This plate closes the front of an outdoor switch box and carries the bush of a sprung plunger; with 3,000 boxes a year, one is needed for each. Positions count from the plunger's axis. The box has a flat pad 58 mm wide, from 19.5 mm below to 20.5 mm above, with blind M3 threads on a 39 x 28 mm rectangle and an O-ring in a 28 mm recess round a 22 mm port. The bush has a 10 mm thread, an 11.5 mm shoulder in front and a nut behind. The front must also butt against the round foot of an indicator guide, 42 mm across, whose straight side begins 17 mm below the axis, because that contact sets the plunger's stroke. The cover, with a rating plate on it, lies 22 mm below the axis.

The plate is a flat seal face, a carrier and a stop at once, so flat sheet is enough: 1.5 mm stainless 304, laser cut, tumbled and polished. Left uncoated, its front has no paint thickness to alter the plunger's stroke.

It measures 58 x 39 mm with 1 mm corners, which covers the O-ring's recess and all but the top 1 mm of the pad. Its lower edge lies 19.5 mm under the axis. That overlaps the straight side of the guide's foot by 2.5 mm and clears the rating plate by as much.

The centre hole is 10.2 mm, a close fit on the bush, and the bush's 11.5 mm shoulder still finds metal round it. Four 3.4 mm holes pass the M3 screws. They lie well outside the O-ring and the box's threads are blind, so the screws need no seals.

CAD program (FreeCAD, mm):

```python
"""Actuator plate."""

import FreeCAD as App
import Part
from FreeCAD import Vector

PLATE_W = 58
PLATE_H = 39
PLATE_T = 1.5
PLATE_SCREWS = (39, 28)
BUSH_D = 10


def corners_of(length, width):
    return [(a * length / 2, b * width / 2) for a, b in ((1, 1), (-1, 1), (-1, -1), (1, -1))]


PLATE_HOLES = corners_of(*PLATE_SCREWS)

plate = Part.makeBox(PLATE_W, PLATE_H, PLATE_T, Vector(-PLATE_W / 2, -PLATE_H / 2, 0))
plate = plate.makeFillet(1, [e for e in plate.Edges if e.BoundBox.ZLength > PLATE_T / 2])

holes = [Part.makeCylinder(BUSH_D / 2 + 0.1, PLATE_T + 2, Vector(0, 0, -1))]
for x, y in PLATE_HOLES:
    holes.append(Part.makeCylinder(1.7, PLATE_T + 2, Vector(x, y, -1)))
plate = plate.cut(holes)

result = plate
Part.show(result)
```
